On a ride-on mower's front axle, this arm turns a wheel's kingpin when the tie rod pulls. The kingpin is an upright 20 mm steel rod; the tie rod's upright 12 mm end stands 90 mm behind its axis and 20 mm nearer the middle of the vehicle, and must turn freely in the arm. Directly above the arm is the 32 mm flange of the kingpin's bush, which rests on it with 550 N of vehicle weight; below that flange 16 mm of the pin is straight. A wheel striking a kerb puts 610 N into the arm along the tie rod, across the vehicle. Mud and wet grass reach it, and 200,000 are needed a year, for left and right wheels.

The arm has two jobs: a lever 92 mm long between centres (√(90² + 20²)) and a thrust face for the bush. A flat link stamped from 4 mm S235 does both, zinc plated against the wet. It is symmetrical about its length, so one piece serves left and right.

The large eye has a radius of 19.1 mm, so it covers the whole 32 mm flange. Its 20.2 mm hole slips over the kingpin, and the arm is welded there. The small hole is 12.3 mm, which lets the tie rod's end turn. Both eyes keep 9 mm of steel round their holes.

Just outside the large eye the link is about 36 mm wide. The kerb load gives 610 N × 73 mm = 45 N·m there, or 52 MPa, so mild steel is enough.

The part in CadQuery (millimetres):

```python
"""Tie arm."""

from math import hypot, sqrt
import cadquery as cq

LINK = 4
PIVOT = 12.3
TIE_ARM = (-90, 20)

length = hypot(*TIE_ARM)
big = 20.2
small = PIVOT

big_eye = big / 2 + 9
small_eye = small / 2 + 9

# direction from each eye's centre to its upper tangent point
c = (big_eye - small_eye) / length
s = sqrt(1 - c**2)

result = (
    cq.Workplane("XY")
    .moveTo(big_eye * c, -big_eye * s)
    .lineTo(length + small_eye * c, -small_eye * s)
    .threePointArc((length + small_eye, 0), (length + small_eye * c, small_eye * s))
    .lineTo(big_eye * c, big_eye * s)
    .threePointArc((-big_eye, 0), (big_eye * c, -big_eye * s))
    .close()
    .extrude(LINK)
    .faces(">Z")
    .workplane(origin=(0, 0, 0))
    .pushPoints([(0, 0)])
    .hole(big)
    .pushPoints([(length, 0)])
    .hole(small)
)
```
